Please design the big-toe half of a left prosthetic foot's split sole spring; 1,500 a year. Sizes in mm: y forward from the shin's axis, x from the foot's centre plane, z up from just under the ball.

It hangs under a keel spring, with a 1.5 gap from y 40 to the tip at y 156.5. The keel's underside falls at 10.5 degrees to y 103, z 8.6, turns there on R150 and rises at 3.5 degrees. The keel's toe is 34 from the centre plane outside, narrowing to 28.5 at the tip, and 4.2 inside; ahead of y 131 its inner edge steps out to 19. A cord wrap binds both toes from y 108 to 121.

The other half starts 1 beyond the centre plane. At heel strike 935 N acts at y -47, and the arch rolls on pads under the keel between y 10 and 48. The heel may reach y -65. Two million cycles, wet.

This is a bending spring, so fibre direction decides it. The blade is laid up from lengthwise glass-epoxy plies, then pressed and cured; the bakelite in the parts list stands in for them, for form and fit only. The mould gives the wave; only the edges are routed.

The arch curves away from the pads behind about y 40, so the pivot is there: the heel's lever is about 87 mm, or 81 N m. The blade is about 25 mm wide and 9.4 mm thick there: 81,000 / (25 × 9.4² / 6) = 220 MPa, against about 370 for two million cycles. Under the pads' rear end the lever is still 58 mm, or 54 N m, on 7.5 mm of thickness: 54,000 / (25 × 7.5² / 6) = 230 MPa. At 6 mm it would be 360 MPa, with no margin left. The stress peaks near y -15, where 30 N m on 5.4 mm gives about 250 MPa.

The blade thins to 4.6 mm at the heel tip, where the moment runs out. It is about 10 mm thick behind the ball and a little over 3 mm at the toe tip. The upper face follows the keel at 1.5 mm, so the toe joint has an even gap.

Outer edges are rounded by 1.2 mm. Under the wrap the inner lower edge gets 1.5 mm, so that the cord does not turn over a sharp corner.

The model, in CadQuery:

```python
"""Medial sole."""

from math import atan2, radians, sin, sqrt, tan
import cadquery as cq

SHANK_Y = -25
SHANK_T = 9
SHANK_TOP = 166.8
HEEL_Y = -59
TOE_Y = 160
BALL_Y, BALL_Z, BALL_R = 103, 8.6, 150
RAMP = 10.5
TOE_RISE = 3.5
BEND_R = 74
GAP = 1.5
ARCH_Y, ARCH_R = 11, 130
EDGE_R = 1.2
BACK_Y = SHANK_Y - SHANK_T
KEEL_BACK = [(BACK_Y, SHANK_TOP), (BACK_Y, BALL_Z + (BALL_Y - BACK_Y) * tan(radians(RAMP)), BEND_R),
             (BALL_Y, BALL_Z, BALL_R), (TOE_Y, BALL_Z + (TOE_Y - BALL_Y) * tan(radians(TOE_RISE)))]
HEEL_TOP = [(HEEL_Y, 11.8), (-39, 11, 90)]
SOLE_BOTTOM = [(HEEL_Y, 7.2), (-43, 5.2, 70), (4, 17, 130), (84, -0.3, 160), (TOE_Y, 7.4)]
LATERAL, MEDIAL = -1, 1
WAIST = 26.25
TIP_Y = 156.5
FOREFOOT = {LATERAL: [(WAIST, 46, 150), (35, 103, 70), (27, 131, 80), (12.8, TIP_Y, 6.5)],
            MEDIAL: [(WAIST, 46, 150), (34.6, 102, 70), (32.5, 133, 100), (28.5, TIP_Y, 5)]}
CLEFT, CLEFT_Y = 4.2, TIP_Y + 0.3
TOE_INSIDE = {LATERAL: [(CLEFT + 0.1, CLEFT_Y, 4), (CLEFT, 100, 20)],
              MEDIAL: [(19.5, CLEFT_Y, 4), (18.8, 131.5, 9), (CLEFT + 0.1, 127.3, 4), (CLEFT, 100, 20)]}
SLOT_MOUTH = (91, 20)
SOLE_SLOT = 2
HEEL_HALF, HEEL_R = 25.4, 11
WRAP_Y = 108
WRAP_L = 13
WRAP_SEAT_R, WRAP_RUN_OUT = 1.5, 3  # the toes' inner edges are rounded under the wrap
WRAP_END_Y = WRAP_Y + WRAP_L
LEAD_IN = 0.5
WIDE = 40


def turn_at(a, b, c):
    """The angle, in radians and left positive, by which the way from a over b to c turns."""
    u, v = cq.Vector(b[:2]) - cq.Vector(a[:2]), cq.Vector(c[:2]) - cq.Vector(b[:2])
    return atan2(u.cross(v).z, u.dot(v))


def outline(plane, corners):
    """The closed run of lines and tangent arcs along corners (u, v) or (u, v, radius); the first one is sharp."""
    run = plane.moveTo(*corners[0][:2])
    for a, b, c in zip(corners, corners[1:], [*corners[2:], corners[0]]):
        corner, radius = cq.Vector(b[:2]), b[2] if len(b) > 2 else 0
        come, go = (corner - cq.Vector(a[:2])).normalized(), (cq.Vector(c[:2]) - corner).normalized()
        reach = radius * tan(abs(turn_at(a, b, c)) / 2)
        start, end = corner - come * reach, corner + go * reach
        run = run.lineTo(start.x, start.y)
        if radius:
            run = run.tangentArcPoint((end.x, end.y), relative=False)
    return run.close()


def beside(corners, gap):
    """The run of corners that lies gap to the left of the given one."""
    run = []
    for k, b in enumerate(corners):
        a, c = corners[max(k - 1, 0)], corners[min(k + 1, len(corners) - 1)]
        turn = turn_at(a, b, c) if 0 < k < len(corners) - 1 else 0
        way = (cq.Vector(b[:2]) - cq.Vector(a[:2]) if k else cq.Vector(c[:2]) - cq.Vector(b[:2])).normalized()
        at = cq.Vector(b[:2]) + cq.Vector(-way.y, way.x) * gap - way * (gap * tan(turn / 2))
        run.append((at.x, at.y, b[2] - (gap if turn > 0 else -gap)) if len(b) > 2 else (at.x, at.y))
    return run


def handed(corners, side):
    """Plan corners on the lateral or the medial side."""
    return [(side * x, *rest) for x, *rest in corners]


UNDER_KEEL = beside(KEEL_BACK, -GAP)
SOLE_TOP = [*HEEL_TOP, (ARCH_Y, UNDER_KEEL[2][1] + (UNDER_KEEL[2][0] - ARCH_Y) * tan(radians(RAMP)), ARCH_R), *UNDER_KEEL[2:]]


def toe_gap(side, slot):
    """Plan of one flank of the gap between the toes, from beyond the tip back into the slot."""
    return handed([(WIDE, CLEFT_Y), *TOE_INSIDE[side], (slot / 2, *SLOT_MOUTH)], side)


def toe_height(run, y):
    """The height at y of a run's last bend, which turns up, and of the line beyond it."""
    (bend_y, bend_z, radius), (tip_y, tip_z) = run[-2:]
    slope = atan2(tip_z - bend_z, tip_y - bend_y)
    centre_y, centre_z = beside(run, radius)[-2][:2]
    on_arc = min(y - centre_y, radius * sin(slope))
    return centre_z - sqrt(radius**2 - on_arc**2) + (y - centre_y - on_arc) * tan(slope)


def wrap_seat(side, run, way):
    """What rounding takes off a toe's inner edge under the wrap, on the face along run that looks up (way 1) or down (-1)."""
    clear = 0.03
    stations = [(WRAP_Y - WRAP_RUN_OUT, LEAD_IN), *((WRAP_Y + WRAP_L * k / 2, clear) for k in range(3)), (WRAP_END_Y + WRAP_RUN_OUT, LEAD_IN)]
    corners = [(-1, 1), (WRAP_SEAT_R + 1, 1), (WRAP_SEAT_R + 1, 0), (0, 0, WRAP_SEAT_R), (0, -WRAP_SEAT_R - 1), (-1, -WRAP_SEAT_R - 1)]
    sections = []
    for y, off in stations:
        x, z = CLEFT - off, toe_height(run, y) + way * off
        section = outline(cq.Workplane("XZ", origin=(0, y, 0)),
                          [(side * (x + u), z + way * v, *radius) for u, v, *radius in corners])
        sections.append(section.val())
    return cq.Workplane(obj=cq.Solid.makeLoft(sections, True))


side = MEDIAL

plan = cq.Workplane("XY", origin=(0, 0, -1))
trim = outline(
    plan, handed([(-WIDE / 2, HEEL_Y), (HEEL_HALF, HEEL_Y, HEEL_R), *FOREFOOT[side], (-WIDE / 2, TIP_Y)], side)
).extrude(WIDE)

blade = (
    outline(cq.Workplane("YZ", origin=(-WIDE, 0, 0)), SOLE_TOP + SOLE_BOTTOM[::-1])
    .extrude(2 * WIDE)
    .intersect(trim)
)

# The edges between the two broad faces and the trimmed sides
blade = (
    blade.edges("(|X and (<Y or >Y)) or (not (|X or |Z))")
    .filter(lambda e: side * e.Center().x > 1 - WIDE / 2)
    .fillet(EDGE_R)
)

inside = outline(
    cq.Workplane("XY", origin=(0, 0, -1)),
    [(side * WIDE, TOE_Y), *toe_gap(side, SOLE_SLOT),
     *handed([(SOLE_SLOT / 2, HEEL_Y - 1), (-WIDE, HEEL_Y - 1), (-WIDE, TOE_Y)], side)],
).extrude(WIDE)

result = blade.cut(inside).cut(wrap_seat(side, SOLE_BOTTOM, -1))
```
